Top body half of a 15 g camera quadcopter that falls from 2 m. It covers a flat board and holds four motors upright. Datum: centre of the board's top face, z up, nose toward −y; mm.

- Board: 0.8 thick, its edge cut to the shell's rim; a notch at the nose, 10.1 wide, leaves it clear forward of y −8.5; a tab at the tail, 10.8 wide, reaches y 11.7.
- Motors: on the diagonals at radius 22.5; cans 6 across, tops z 3.5, 2.4 necks to z 5.3; stall torque 0.9 mN·m.
- Propeller hubs start at z 7.3.
- Screws: 1.4, from below, same diagonals, radius 14.5, tips z 3.25.
- Recorder: x −4.9 to 7.7, y ±6.5, top z 3.3, chips to 4.2; its recording light, at x −4, y 5.9, must show from above; it takes the card's push toward −x.
- Card: 11 × 1, leaves toward +x, underside z 1.7.
- Charging socket: 4 wide, 2.9 high, mouth at x −9.45.
- Lens block: 5 square, y −10.25 to −8.95, axis z −0.5; shared with the lower shell. Its barrel, 4.6 across, runs forward to y −12.5; a flex 2.5 wide rises behind it.
- Lower shell's clip bars: 4.55 outward from each motor axis, undersides z 0.8.
- 300,000 a year.

Falls and 300,000 a year point to injection-moulded ABS. Walls are 0.95 mm to save weight, and the outer flanks have 2 degrees of draft. The towers are 3.75 mm in radius at the neck for the sake of the wall below it: with a slimmer barrel, 3.55 mm at the neck, the wall beside the top of the can, at z 3.2, would thin to 0.83 mm, 0.07 under the least that is set for filling ABS. Now it is 0.92 mm there. The collar's bore stays 2.57 mm in radius, so that the shoulder reaches in over the flat of the can's top; this leaves the collar a wall of 1.2 mm.

Each motor goes up into a round tower until it meets a shoulder at z 3.6, which leaves 0.1 mm of end play. Four ribs guide the can at 6.0 mm. Only their last 0.3 mm closes to 5.85 mm, so a short point crushes before the thin wall gives way, and stops the can turning. The tower ends at z 7.0, 0.3 mm under the hub.

Screw bosses are 3 mm across at the board, with a 1.1 mm pilot. A lip on each tower has a 30 degree slope, on which the clip bar bears and pulls the shells together.

Four ribs from the roof hold the recorder down: two centre it across, and two stand behind it and take the card's push. Two lugs back the lens block. The card slot is a funnel, 11.4 × 1.15 mm at its throat. It faces sideways, so it needs the mould's one slide.

The model, in CadQuery:

```python
"""Upper shell. The origin lies 10.8 mm under the brief's datum: z here is the brief's z plus 10.8."""

import math
import cadquery as cq

DIAGONAL = 45
ARM = DIAGONAL / 2
BOARD_Z = 10
BOARD_T = 0.8
BOARD_TOP = BOARD_Z + BOARD_T
WALL = 0.95  # ABS fills no wall under 0.9
DRAFT = 2
WAIST = 9.3  # from the middle to each hollow flank
FLANK_R = 14
POD_R = 4.25
RING_R = 4.45  # the board's rings stand a little proud of the pods
POD_BLEND = 1  # where an arm runs into its pod
PANEL_WAIST = 10  # raised panels on the nose and both sides
PANEL_R = 15
PANEL_ANGLE = 29  # half the arc of a panel
PANEL_FACING = (-90, 0, 180)
TAIL_W, TAIL_Y, TAIL_CORNER, TAIL_H = 10.8, 11.7, 1.6, 1  # the tail covers the tab at the board's rear
LEAD_IN = 0.4
RIB_LAND, RIB_RAMP, RIB_DRAFT = 0.15, 0.8, 0.5  # crush ribs
CROWN = [(0, 18.7), (4, 18.4), (8, 17.6), (12, 16.8), (16, 16.3), (21, 16.2)]  # radius, height
SHOULDER_Z, SHOULDER_R, SHOULDER_ANGLE = 13, 5, 58
CROWN_BLEND = 1.5
PANEL_TOP, PANEL_ARCH, PANEL_BLEND, PANEL_END_BLEND = 16.6, 30, 2, 0.6
TOWER_TOP = 17.8
BARREL = [(4.18, 13), (3.75, 15.3)]  # radius, height; full enough to leave a wall that fills beside the can's top
COLLAR_BLEND, NECK_BLEND, TOWER_HOLE = 0.8, 1.2, 4
LIP_R, LIP_W, LIP_H, LIP_SLOPE = 4.75, 3, 0.7, 30  # catch for the corner clip, whose bar bears on the slope and draws the pod shut
CLIP_TOP = 12.8
LENS_Z = 10.3  # the shells meet here between the ends of the board
NOSE_TAB_W = 9.8
NOSE_W, NOSE_Y, NOSE_CORNER, NOSE_BLEND = 7.2, -11.2, 0.6, 0.4
HOOD_D, HOOD_LIP_D, HOOD_BORE, HOOD_Y = 6.7, 5.9, 4.8, -13.5
SEAM = 0.03  # a side, between the halves of the nose
SCREW_R = 14.5
SCREW_L = 5
SCREW_SEAT = BOARD_Z - WALL
PILOT_D = 1.1
PILOT_LEAD = 0.2
BOSS_D = 3
RIB = 1.1
MOTOR_D = 6
MOTOR_Z = 4.3
MOTOR_L = 10
MOTOR_TOP = MOTOR_Z + MOTOR_L
CAN_CORNER = 0.4
MOTOR_PLAY, MOTOR_END_PLAY = 0.1, 0.1  # a side in the tower, and under its shoulder
GRIP_D, GRIP_ANGLES = MOTOR_D - 0.15, (55, 125, -55, -125)  # four crush ribs in the tower, and four more in the lower shell, set the can upright and take its torque
GRIP_L, GRIP_LAND = 0.3, 0.05  # the ribs guide the can and grip it only with a short, pointed end, which gives way before the thin wall does
LENS_BLOCK, LENS_BLOCK_L, LENS_BLOCK_Y = 5, 1.3, -10.25
LENS_BACK = LENS_BLOCK_Y + LENS_BLOCK_L
LENS_PLAY, LENS_CRUSH = 0.1, 0.05  # a side: the seat's walls clear the block, and its ribs grip it
LENS_D = 4.6
LENS_Y = -12.5
FLEX_W = 2.5
RECORDER_GAP = 1.4
SOCKET_Z = BOARD_TOP + RECORDER_GAP
SOCKET_H = 1.3
RECORDER_Z = SOCKET_Z + SOCKET_H
RECORDER_T = 0.6
RECORDER_X = -4.9
RECORDER_W = 13
RECORDER_TOP = RECORDER_Z + RECORDER_T
CARD_RIDGE = 1
CARD_Z = SOCKET_Z + 0.3
CARD_SLOT_W, CARD_SILL, CARD_ROOF, CARD_SLOT_FLARE = 11.4, CARD_Z - 0.05, CARD_Z + CARD_RIDGE + 0.1, 12
NEST_X, NEST_Y, NEST_Z, NEST_PLAY, NEST_LAP = 2.9, 4.2, 12.5, 0.1, 1
STATUS_HOLE = (-4, 6)
CHARGE_W = 4
CHARGE_H = 2.9
OVER = 1  # run-out of the bodies past the parting


def lean(height, angle=DRAFT):
    return height * math.tan(math.radians(angle))


def polar(r, angle):
    return r * math.cos(math.radians(angle)), r * math.sin(math.radians(angle))


def facing(*angles):
    return [cq.Location((0, 0, 0), (0, 0, 1), a) for a in angles]


def pods(r=ARM):
    return [turn * cq.Location((r, 0, 0)) for turn in facing(45, 135, 225, 315)]


def copies(part, places):
    """The part, once at each place."""
    return cq.Workplane().newObject([part.val().moved(place) for place in places])


def rounded(w, h, corner):
    return cq.Sketch().rect(w, h).vertices().fillet(corner)


def tapered(x0, x1, y0, y1, z0, z1, draft=DRAFT, corner=0):
    """A block that has its size at z0 and narrows toward z1."""
    w, d, less = x1 - x0, y1 - y0, lean(abs(z1 - z0), draft)
    base = cq.Workplane("XY", origin=((x0 + x1) / 2, (y0 + y1) / 2, z0))
    if corner:
        end = rounded(w - 2 * less, d - 2 * less, corner - less).moved(cq.Location((0, 0, z1 - z0)))
        return base.placeSketch(rounded(w, d, corner), end).loft(ruled=True)
    return base.rect(w, d).workplane(offset=z1 - z0).rect(w - 2 * less, d - 2 * less).loft(ruled=True)


def pin(d, z0, z1, draft=1):
    """A round pin that is d across at z0 and narrows toward z1."""
    return turned((0, z0), (d / 2, z0), (d / 2 - lean(abs(z1 - z0), draft), z1), (0, z1))


def crush_rib(crest, z0, z1, land=RIB_LAND):
    """A rib along z on the +x wall of a seat. What it grips comes in at z0, up a ramp."""
    top = z0 + math.copysign(RIB_RAMP, z1 - z0)
    sections = [
        cq.Wire.makePolygon(
            [cq.Vector(x, land / 2, z), cq.Vector(x, -land / 2, z), cq.Vector(x + 0.6, -0.5, z), cq.Vector(x + 0.6, 0.5, z)],
            close=True,
        )
        for z, x in ((z0, crest + LEAD_IN), (top, crest + lean(abs(z1 - top), RIB_DRAFT)), (z1, crest))
    ]
    return cq.Workplane(obj=cq.Solid.makeLoft(sections, True))


def nest_rib(edge):
    """A rib from the canopy whose face, with a lead-in, stands at the recorder's edge on +x, and whose step holds the recorder down."""
    face = edge + NEST_PLAY
    recorder = (
        cq.Workplane("XZ")
        .polyline([(0, NEST_Z), (face + LEAD_IN, NEST_Z), (face + 0.02, NEST_Z + RIB_RAMP), (face, RECORDER_TOP), (0, RECORDER_TOP)])
        .close()
        .extrude(RIB, both=True)
    )
    return tapered(edge - NEST_LAP, WAIST + 3, -RIB / 2, RIB / 2, CROWN[0][1], NEST_Z, 0.6).cut(recorder)


def pod_creases(body):
    """The edges along which the arms meet the pods."""
    def at_pod(e):
        p = e.positionAt(0.5)
        return math.dist((abs(p.x), abs(p.y)), polar(ARM, 45)) < RING_R
    return body.edges().filter(lambda e: e.geomType() == "BSPLINE" and at_pod(e))


def nose_creases(body):
    """The edges along which the lens block meets the nose panel."""
    def on_panel(p):
        return abs(p.x) < NOSE_W / 2 + 0.1 and abs(math.hypot(p.x, p.y + PANEL_WAIST + PANEL_R) - PANEL_R - 0.05) < 0.2
    return body.edges().filter(
        lambda e: all(on_panel(e.positionAt(t)) for t in (0, 0.5, 1))
        and LENS_Z - OVER / 2 < e.positionAt(0.5).z < LENS_Z + NOSE_W / 2 + 0.1
    )


def canopy(wall):
    """The saddle between the towers: a turned crown with four hollow, round-shouldered flanks. With a wall, the room inside it."""
    foot, rim = BOARD_Z - OVER - wall, FLANK_R + wall
    side = cq.Vector(rim + lean(SHOULDER_Z - BOARD_TOP), SHOULDER_Z)
    shoulder = side + cq.Vector(*polar(SHOULDER_R - wall, -DRAFT)) + cq.Vector(*polar(SHOULDER_R - wall, 180 - SHOULDER_ANGLE))
    out = shoulder + cq.Vector(*polar(4, 90 - SHOULDER_ANGLE))
    flank = (
        cq.Workplane("XZ")
        .moveTo(rim - lean(BOARD_TOP - foot + OVER), foot - OVER)
        .lineTo(side.x, side.y)
        .tangentArcPoint(shoulder, relative=False)
        .lineTo(out.x, out.y)
        .lineTo(0, out.y)
        .lineTo(0, foot - OVER)
        .close()
        .revolve()
        .translate((WAIST + FLANK_R, 0, 0))
    )
    saddle = (
        cq.Workplane("XZ")
        .spline([(r, z - 1.1 * wall) for r, z in CROWN], tangents=[(1, 0), (1, 0)])
        .lineTo(CROWN[-1][0], foot)
        .lineTo(0, foot)
        .close()
        .revolve()
        .cut(copies(flank, facing(0, 90, 180, 270)))
    )
    crown = max(saddle.faces("%REVOLUTION").vals(), key=lambda f: f.Area())
    creases = [e for e in crown.Edges() if e.geomType() == "BSPLINE" and min(math.hypot(v.X, v.Y) for v in e.Vertices()) > 1]
    return saddle.newObject(creases).fillet(CROWN_BLEND - wall)


def panel(wall):
    """A raised panel on the +x flank. With a wall, the room inside it."""
    foot, far = BOARD_TOP - 2 * OVER - wall, BOARD_TOP + 8
    centre = PANEL_WAIST + PANEL_R
    eaves = PANEL_TOP - PANEL_ARCH + math.sqrt((PANEL_ARCH - wall) ** 2 - 12 ** 2)
    cushion = (
        cq.Workplane("YZ")
        .workplane(offset=WAIST / 2)
        .moveTo(-12, foot)
        .lineTo(12, foot)
        .lineTo(12, eaves)
        .threePointArc((0, PANEL_TOP - wall), (-12, eaves))
        .close()
        .extrude(WAIST + 2)
        .cut(pin(2 * (PANEL_R + wall + lean(8)), far, foot - 1, DRAFT).translate((centre, 0, 0)))
        .edges(cq.selectors.NearestToPointSelector((PANEL_WAIST, 0, PANEL_TOP)))
        .fillet(PANEL_BLEND - wall)
    )
    for side in (1, -1):
        normal = cq.Vector(*polar(1, side * (90 - PANEL_ANGLE)), lean(1, 2 * DRAFT)).normalized()
        end = cq.Plane(origin=cq.Vector(centre, 0, BOARD_TOP) - normal * wall, normal=normal)
        cushion = cushion.cut(cq.Workplane(end).box(80, 80, 40, centered=(True, True, False)))
    if not wall:
        cushion = (
            cushion.faces()
            .filter(lambda f: f.geomType() == "PLANE" and 0.3 < f.normalAt().x < 0.9)
            .edges()
            .filter(lambda e: abs(e.Center().z - foot) > 0.1 and e.Center().x > WAIST / 2 + 0.1)
            .fillet(PANEL_END_BLEND)
        )
    return cushion.intersect(cq.Workplane().box(30, 2 * (WAIST - 1 - wall / 2), 50))


def tail():
    """The block at the tail: a cover."""
    more = lean(OVER / 2)
    return (
        tapered(-TAIL_W / 2 - more, TAIL_W / 2 + more, WAIST - 3, TAIL_Y + more, BOARD_TOP - OVER / 2, BOARD_TOP + TAIL_H, DRAFT, TAIL_CORNER + more)
        .faces(">Z")
        .edges()
        .fillet(0.7)
    )


def nose():
    """The square lens block and the round hood: the half above the lens axis."""
    block = (
        tapered(-NOSE_W / 2, NOSE_W / 2, NOSE_Y, -WAIST + 1, LENS_Z - OVER, LENS_Z + NOSE_W / 2, 1)
        .faces(">Z")
        .edges("|Y")
        .fillet(NOSE_CORNER)
    )
    lip = (HOOD_D - HOOD_LIP_D) / 2
    hood = (
        cq.Workplane("XY", origin=(0, 0, LENS_Z))
        .moveTo(0, NOSE_Y + 0.5)
        .lineTo(HOOD_D / 2, NOSE_Y + 0.5)
        .lineTo(HOOD_D / 2, HOOD_Y + 2 * lip)
        .tangentArcPoint((HOOD_LIP_D / 2, HOOD_Y), relative=False)
        .lineTo(0, HOOD_Y)
        .close()
        .revolve()
    )
    return block.union(hood)


def lens_seat():
    """Room for the lens block and its barrel. Ribs grip the block's sides and the barrel's crown, and two more press the block forward."""
    half, end = LENS_BLOCK / 2 + LENS_PLAY + 0.05, LENS_Z + LENS_BLOCK / 2 + LENS_PLAY
    front, back = LENS_BLOCK_Y - 0.05, LENS_BACK + LENS_PLAY + 0.05
    barrel = (
        cq.Workplane("XZ", origin=(0, LENS_BLOCK_Y + 0.5, LENS_Z))
        .circle(HOOD_BORE / 2)
        .extrude(LENS_BLOCK_Y + 2 - HOOD_Y)
    )
    side_rib = crush_rib(LENS_BLOCK / 2 - LENS_CRUSH, LENS_Z + 0.2, end)
    middle = cq.Location((0, LENS_BLOCK_Y + LENS_BLOCK_L / 2 - 0.1, 0))
    crown_rib = crush_rib(LENS_D / 2 - LENS_CRUSH, LENS_Y - 0.4, front - 0.1)
    axis = cq.Location(cq.Plane(origin=(0, 0, LENS_Z), xDir=(0, 0, 1), normal=(0, 1, 0)))
    return (
        tapered(-half, half, front, back, LENS_Z - OVER, end, 0.7)
        .union(tapered(-half - LEAD_IN, half + LEAD_IN, front - LEAD_IN, back - LEAD_IN, LENS_Z - SEAM, LENS_Z + RIB_RAMP, 30))
        .union(barrel)
        .cut(copies(side_rib, [middle * turn for turn in facing(0, 180)]))
        .cut(copies(crown_rib, [axis]))
    )


def lens_lugs():
    """Two lugs behind the lens block, one each side of its flex: they take a knock on the nose."""
    x0, x1, foot = FLEX_W / 2 + 0.1, LENS_BLOCK / 2 + 0.05, BOARD_TOP + 0.1
    right, left = [
        tapered(*sorted((side * x0, side * x1)), LENS_BLOCK_Y, LENS_BACK + LENS_PLAY + WALL + 0.1, CROWN[0][1], foot, 0.6)
        for side in (1, -1)
    ]
    lugs = right.union(left).cut(
        tapered(-LENS_BLOCK / 2 - LEAD_IN, LENS_BLOCK / 2 + LEAD_IN, LENS_BLOCK_Y - 1, LENS_BACK + LENS_PLAY + LEAD_IN, foot, foot + RIB_RAMP + 0.2, 25)
    )
    ribs = copies(
        crush_rib(LENS_BACK - LENS_CRUSH, foot, LENS_Z + LENS_BLOCK / 2 + 0.2),
        [cq.Location((side * (x0 + x1) / 2, 0, 0), (0, 0, 1), 90) for side in (1, -1)],
    )
    return lugs, ribs


def upper_parting():
    """All that lies under the upper shell: the board's top, stepped down at the nose."""
    step = tapered(-NOSE_TAB_W / 2, NOSE_TAB_W / 2, -20, -WAIST + 0.4, BOARD_TOP, LENS_Z + SEAM, 5)
    return cq.Workplane("XY", origin=(0, 0, BOARD_TOP - 20)).box(70, 70, 20, centered=(True, True, False)).cut(step)


def upper_skin():
    foot = BOARD_Z - OVER / 2
    collar = (BARREL[-1][0] - lean(TOWER_TOP - BARREL[-1][1], 1), TOWER_TOP)
    outline = (
        cq.Workplane("XZ")
        .moveTo(POD_R, BOARD_TOP)
        .threePointArc(*BARREL)
        .lineTo(*collar)
        .lineTo(0, TOWER_TOP)
        .lineTo(0, BOARD_TOP)
        .close()
        .val()
    )
    for corner, blend in ((collar, COLLAR_BLEND), (BARREL[-1], NECK_BLEND)):
        nearest = min(outline.Vertices(), key=lambda v: math.dist((v.X, v.Z), corner))
        outline = outline.fillet2D(blend, [nearest])
    tower = cq.Workplane("XZ").add(outline).toPending().revolve()

    crest = BOARD_TOP + LIP_H
    lip = tapered(POD_R - 1, LIP_R + 1, -LIP_W / 2, LIP_W / 2, foot, CLIP_TOP).intersect(
        turned((0, foot), (LIP_R + lean(BOARD_TOP - foot), foot), (LIP_R - lean(LIP_H), crest), (LIP_R - 1, crest + lean(1, LIP_SLOPE)), (0, crest))
    )

    above = cq.Workplane("XY", origin=(0, 0, BOARD_TOP)).box(70, 70, 20, centered=(True, True, False))
    skin = canopy(0).intersect(above).union(copies(tower, pods()))
    skin = pod_creases(skin).fillet(POD_BLEND)
    skin = skin.union(copies(panel(0), facing(*PANEL_FACING))).union(tail()).union(nose())
    skin = nose_creases(skin).fillet(NOSE_BLEND)
    return skin.union(copies(lip, pods()))


def upper_room():
    """The hollow of the upper shell, less its screw bosses, lugs and ribs. Each motor is pressed up into its tower as far as the shoulder."""
    bore, foot = MOTOR_D / 2 + MOTOR_PLAY, BOARD_Z - 1.5 * OVER
    collar, shoulder = MOTOR_D / 2 - CAN_CORNER - 0.03, MOTOR_TOP + MOTOR_END_PLAY  # the shoulder reaches in over the flat of the can's top
    tower = turned(
        (0, foot), (POD_R - WALL + lean(BOARD_TOP - foot, 5), foot), (bore + 0.02, BARREL[0][1]), (bore, shoulder - 0.4), (bore - 0.35, shoulder), (collar, shoulder),
        (collar - 0.04, TOWER_TOP - WALL - 0.3), (TOWER_HOLE / 2, TOWER_TOP - WALL), (TOWER_HOLE / 2 - 0.03, TOWER_TOP - 0.5), (0, TOWER_TOP - 0.5),
    )
    boss = (
        pin(BOSS_D + 2 * lean(TOWER_TOP - BOARD_TOP, 0.6), TOWER_TOP, BOARD_TOP, 0.6)
        .union(tapered(-RIB / 2, RIB / 2, -4, 4, TOWER_TOP, BOARD_TOP, 0.6))
        .cut(pin(PILOT_D, BOARD_TOP, SCREW_SEAT + SCREW_L + 0.9, 0.6))
        .cut(pin(PILOT_D + 2 * PILOT_LEAD, BOARD_TOP, BOARD_TOP + 2 * PILOT_LEAD, 45))
    )
    lugs, ribs = lens_lugs()
    room = canopy(WALL).union(copies(panel(WALL), facing(*PANEL_FACING))).cut(lugs)
    for side in (1, -1):
        room = room.cut(copies(nest_rib(RECORDER_W / 2), [cq.Location((NEST_X, 0, 0), (0, 0, 1), side * 90)]))
        # these two back the recorder up when the card is pushed in
        room = room.cut(copies(nest_rib(-RECORDER_X), [cq.Location((0, side * NEST_Y, 0), (0, 0, 1), 180)]))
    room = room.union(lens_seat()).cut(ribs).union(copies(tower, pods()))
    grips = [pod * turn for pod in pods() for turn in facing(*GRIP_ANGLES)]
    for d, start in ((MOTOR_D, BOARD_TOP + 0.1), (GRIP_D, MOTOR_TOP - CAN_CORNER - GRIP_L - RIB_RAMP)):
        room = room.cut(copies(crush_rib(d / 2, start, MOTOR_TOP + MOTOR_END_PLAY, GRIP_LAND), grips))
    return room.cut(copies(boss, pods(SCREW_R)))


def charging_notch():
    return tapered(-WAIST - 4, -WAIST + 2, -CHARGE_W / 2 - 0.5, CHARGE_W / 2 + 0.5, BOARD_Z, BOARD_TOP + CHARGE_H + 0.25, 3)


def card_slot():
    """A funnel through the +x panel: its sill and roof lead the card to the socket's mouth."""
    throat = PANEL_WAIST - WALL
    sections = []
    for x in (throat - 0.3, throat + 4):
        more = lean(x - throat, CARD_SLOT_FLARE)
        section = rounded(CARD_SLOT_W + more, CARD_ROOF - CARD_SILL + 2 * more, 0.3)
        sections.append(section.moved(cq.Location((0, 0, x))))
    return cq.Workplane("YZ", origin=(0, 0, (CARD_SILL + CARD_ROOF) / 2)).placeSketch(*sections).loft(ruled=True)


def upper_mouths():
    """The flared mouth of each tower, and the hole for the recording light."""
    r, z = TOWER_HOLE / 2 - 0.03, TOWER_TOP - 0.5
    mouth = (
        cq.Workplane("XZ")
        .moveTo(r - 0.1, z - 1)
        .lineTo(r, z, forConstruction=True)
        .tangentArcPoint((r + 0.55, TOWER_TOP + 0.05), relative=False)
        .lineTo(0, TOWER_TOP + 0.05)
        .lineTo(0, z)
        .close()
        .revolve()
    )
    return copies(mouth, pods()).add(pin(1.1, CROWN[0][1], RECORDER_Z, 1).translate((*STATUS_HOLE, 0)))


def make_upper_shell():
    return (
        upper_skin()
        .cut(upper_parting())
        .cut(upper_room())
        .cut(charging_notch())
        .cut(card_slot())
        .cut(upper_mouths())
    )


def turned(*profile):
    """A closed profile of (radius, height) turned about z."""
    return cq.Workplane("XZ").polyline(profile).close().revolve()


result = make_upper_shell()
```
